A small motor drives a toy car through this first gear. Distances in mm from the inner face of the rail that holds the motor.

- Motor shaft: smooth, 2 across, no flat, ending at 6. Pupils push the gear on until it is flush with the shaft's end.
- Mating wheel: 46 teeth, module 0.5, 20 degrees, unshifted, from 3.2 to 5.2, floating 0.2 either way. Centres 15.2. The wheel turns once for 3.29 turns of the motor.
- Screw heads, 4 across and 1.6 high, stand on the rail 8.5 from the shaft's centre.
- Torque: 0.73 mN m at stall, in both directions.
- It runs dry.
- Quantity: 20,000 a year.

Fourteen teeth give the ratio. That is few enough for undercut, so the profile is shifted outward by 0.3 modules, which also brings the pair to its centres.

The gear is 4.5 mm long. Flush with the shaft's end it covers 1.5 to 6 mm, so the 2 mm wheel stays in full mesh as it floats. The tips reach 4.15 mm and clear the screw heads by over 2 mm.

A smooth shaft gives nothing to key on. A fully tight bore would be hard for a pupil to push and would stretch the teeth. The bore is therefore 1.98 mm, with three ribs that reach in to a 1.8 mm circle and crush as the shaft enters. They have to carry only 0.73 N at the shaft's surface. Cones at both ends lead the shaft in, so either end can go first.

Moulded acetal keeps the teeth running dry.

The model, in FreeCAD:

```python
"""Motor pinion. z = 0 is its end toward the rail, 1.5 mm from the rail's inner face."""

from math import acos, cos, pi, radians, sin, tan
import FreeCAD as App
import Part
from FreeCAD import Vector

ROD_D = 2
LEAD_IN = 0.3
MODULE, PRESSURE_ANGLE, BACKLASH = 0.5, 20, 0.12
PINION_ADDENDUM = 1
DEDENDUM = 1.5
PINION_SHIFT, ROOT_FILLET = 0.3, 0.15
MOTOR_TEETH = 14
PINION_W = 4.5
PINION_BORE = ROD_D - 0.02
CRUSH_RIBS, CRUSH_RIB_D, CRUSH_BORE = 3, 0.6, ROD_D - 0.2  # the pinion's grip on the smooth motor shaft
ORIGIN, Z_AXIS = Vector(0, 0, 0), Vector(0, 0, 1)


def gear_outline(teeth, addendum, shift=0):
    """Involute teeth, the first one on +x; each gear of a pair gives half of the backlash."""
    pressure = radians(PRESSURE_ANGLE)
    pitch_r = MODULE * teeth / 2
    base_r, root_r, tip_r = pitch_r * cos(pressure), pitch_r + MODULE * (shift - DEDENDUM), pitch_r + MODULE * (shift + addendum)
    thickness = MODULE * (pi / 2 + 2 * shift * tan(pressure)) - BACKLASH / 2

    def flank(r):
        roll = acos(min(base_r / r, 1))
        angle = thickness / (2 * pitch_r) + (tan(pressure) - pressure) - (tan(roll) - roll)
        return Vector(r * cos(angle), r * sin(angle), 0)

    start_r = root_r - ROOT_FILLET
    left = [flank(start_r + (tip_r - start_r) * k / 7) for k in range(8)]
    curve = Part.BSplineCurve()
    curve.interpolate(left)
    spline = curve.toShape()

    def fillet_center(u):
        tangent = spline.tangentAt(u)
        return spline.valueAt(u) + Vector(-tangent.y, tangent.x, 0) * ROOT_FILLET

    # the root fillet touches the flank where its centre is ROOT_FILLET outside the root circle
    low, high = spline.FirstParameter, spline.LastParameter
    for _ in range(60):
        middle = (low + high) / 2
        if fillet_center(middle).Length < root_r + ROOT_FILLET:
            low = middle
        else:
            high = middle
    center, flank_end = fillet_center(high), spline.valueAt(high)
    root_end = center * (root_r / (root_r + ROOT_FILLET))
    fillet_middle = center + (flank_end + root_end - center * 2).normalize() * ROOT_FILLET

    left_flank = curve.toShape(high, spline.LastParameter)
    left_fillet = Part.Arc(flank_end, fillet_middle, root_end).toShape()
    right_flank, right_fillet = [e.mirror(ORIGIN, Vector(0, 1, 0)) for e in (left_flank, left_fillet)]
    tip = Part.Arc(Vector(left[-1].x, -left[-1].y, 0), Vector(tip_r, 0, 0), left[-1]).toShape()
    next_root = App.Rotation(Z_AXIS, 360 / teeth).multVec(Vector(root_end.x, -root_end.y, 0))
    root = Part.Arc(root_end, Vector(root_r * cos(pi / teeth), root_r * sin(pi / teeth), 0), next_root).toShape()

    tooth = [right_fillet, right_flank, tip, left_flank, left_fillet, root]
    edges = [e.rotated(ORIGIN, Z_AXIS, 360 * k / teeth) for k in range(teeth) for e in tooth]
    return Part.Face(Part.Wire(edges))


teeth, mouth_r = gear_outline(MOTOR_TEETH, PINION_ADDENDUM, PINION_SHIFT), PINION_BORE / 2 + LEAD_IN
pinion = teeth.extrude(Vector(0, 0, PINION_W))

bore = Part.makeCylinder(PINION_BORE / 2, PINION_W)
rib = Part.makeCylinder(CRUSH_RIB_D / 2, PINION_W, Vector((CRUSH_BORE + CRUSH_RIB_D) / 2, 0, 0))
for k in range(CRUSH_RIBS):
    bore = bore.cut(rib.rotated(ORIGIN, Z_AXIS, 360 * k / CRUSH_RIBS))
pinion = pinion.cut(bore)

for base, direction in ((ORIGIN, Z_AXIS), (Vector(0, 0, PINION_W), Vector(0, 0, -1))):  # lead-ins
    pinion = pinion.cut(Part.makeCone(mouth_r, 0, mouth_r, base, direction))

result = pinion
Part.show(result)
```
